On the left side of a packing cell, a rail at hand height ties the front post to the rear post and carries the operator's push-button station. The posts are 100 mm square tubes of mild steel with 1,050 mm between them, and the rail's outer face lies flush with theirs; the station, 260 mm high and 0.5 kg, lies lengthwise on that face, on two M4 screws at mid-height, 37 and 313 mm from the front post, which reach 5 mm into the rail. It must stand a person leaning on it with 500 N and splashes in an indoor hall, and the firm builds 50 cells a year.

Welding to mild steel posts, with a flush outer face, points to the same stock: 100 x 100 x 5 mm tube in S235, sawn square to 1,050 mm and painted with the frame. A person's 500 N at mid-span bends it by only 0.02 mm, so strength doesn't set the section.

The wall does have a job. Once the ends are welded, nobody can hold a nut inside, so the station's two M4 screws need threads in the tube itself. Five millimetres gives seven turns, and takes the full 5 mm of screw. The two holes are drilled and tapped through the outer wall only, 276 mm apart; the other three walls stay closed.

The model, in OpenSCAD:

```openscad
// Station rail. Z runs along it from the front post to the rear one, and its
// outer face lies at x = -50. STATION_Y is measured from the rail's middle.

$fn = 96;
eps = 0.01;

WIDTH = 1250;
TUBE = 100;
TUBE_WALL = 5;
TUBE_CORNER = 7.5;
SIDE_BEAM = WIDTH - 2 * TUBE;
STATION_Y = -350;
STATION_EARS = 138;
STATION_THREAD = 4;

module rounded_square(size, corner) {
    offset(r = corner)
        square(size - 2 * corner, center = true);
}

module box_section(size, wall, corner) {
    difference() {
        rounded_square(size, corner);
        rounded_square(size - 2 * wall, corner - wall);
    }
}

module station_rail_holes() {
    for (y = [STATION_Y - STATION_EARS, STATION_Y + STATION_EARS])
        translate([-TUBE / 2 - eps, 0, y + SIDE_BEAM / 2])
            rotate([0, 90, 0])
                cylinder(d = STATION_THREAD, h = TUBE_WALL + 1 + eps);
}

module frame_tube(length) {
    linear_extrude(height = length)
        box_section(TUBE, TUBE_WALL, TUBE_CORNER);
}

module station_rail() {
    difference() {
        frame_tube(SIDE_BEAM);
        station_rail_holes();
    }
}

station_rail();
```
